Four bare thermocouple leads leave a threaded steel housing through its mouth. When a lead is pushed sideways it must bear on something insulating. Depths are from the mouth.

- Seat: 16 mm across and 3 mm deep, with a 15 mm bore behind it. Tightening the thread can close the seat by 0.34 mm, and the part must stay unsqueezed.
- Three lugs hold the part in. They lie 0.6 to 1.0 mm deep and reach in to a 14.8 mm circle.
- Leads: 1.3 mm diameter, on a 7.9 mm square, threaded through by hand.
- The housing behind is pumped out through this part.
- Vacuum, 450 °C bake, 500 V test.
- The part may project from the mouth by 0.5 mm at most.
- 3,000 a year.

Alumina insulates, bears the bake and gives off no gas. Dry pressed and used as fired, it needs no grinding except at the rim, but its sizes scatter by about 1%, so every other fit is loose.

The rim is 15.55 mm across, ground to ±0.05 mm. Of the 0.45 mm play, 0.34 mm goes to the closing seat and 0.05 mm to the grinding. A 14.2 mm nose, 1.2 mm long, passes inside the lugs, and the step behind it lies 0.2 mm below them. The disc cannot fall out, and nothing clamps it, as all three lugs always overlap the rim. At 3 mm long it ends flush with the mouth, or 0.2 mm proud when it slides against the lugs.

The rim is ground because one left as fired can slip past a lug. At 15.4 mm, a disc fired 1% small is 15.25 mm across. Pushed to one side by a lead, it leaves 0.75 mm on the other, where the lug reaches in only 0.6 mm. That edge can tip out to about 0.6 mm proud, 0.1 mm over the limit, and the closing seat can then pinch it against the lug. The smallest ground rim, 15.5 mm, leaves at most 0.5 mm beside it, so every lug holds it, and the largest, 15.6 mm, still clears the closed seat of 15.66 mm.

The lead holes are 1.7 mm, 0.4 mm over the wire, which also covers the scatter in their spacing. A 6 mm hole in the middle lets the housing pump down and leaves 1.7 mm of ceramic to each lead hole.

The part in build123d (millimetres):

```python
"""Spacer."""

from build123d import *

SEAT_D = 16
SPACER_PLAY = 0.45  # the seat closes as the taper is tightened, and must stay clear of the ceramic
SPACER_D = SEAT_D - SPACER_PLAY  # ground to 0.05 either way, so that no lug loses the rim
SPACER_L = 3
SPACER_NOSE_L = 1.2
SPACER_HOLE_D = 1.7
SPACER_VENT_D = 6  # lets the housing pump down
STAKE_REACH = 0.6
SPACER_NOSE_PLAY = 0.6  # inside the lugs; the nose is left as fired
SPACER_NOSE_D = SEAT_D - 2 * STAKE_REACH - SPACER_NOSE_PLAY
CENTRES = 7.9

with BuildPart() as spacer:
    with BuildSketch():
        Circle(SPACER_NOSE_D / 2)
    extrude(amount=SPACER_NOSE_L)
    with BuildSketch(Plane.XY.offset(SPACER_NOSE_L)):
        Circle(SPACER_D / 2)
    extrude(amount=SPACER_L - SPACER_NOSE_L)
    Hole(SPACER_VENT_D / 2)
    with GridLocations(CENTRES, CENTRES, 2, 2):
        Hole(SPACER_HOLE_D / 2)

result = spacer.part
```
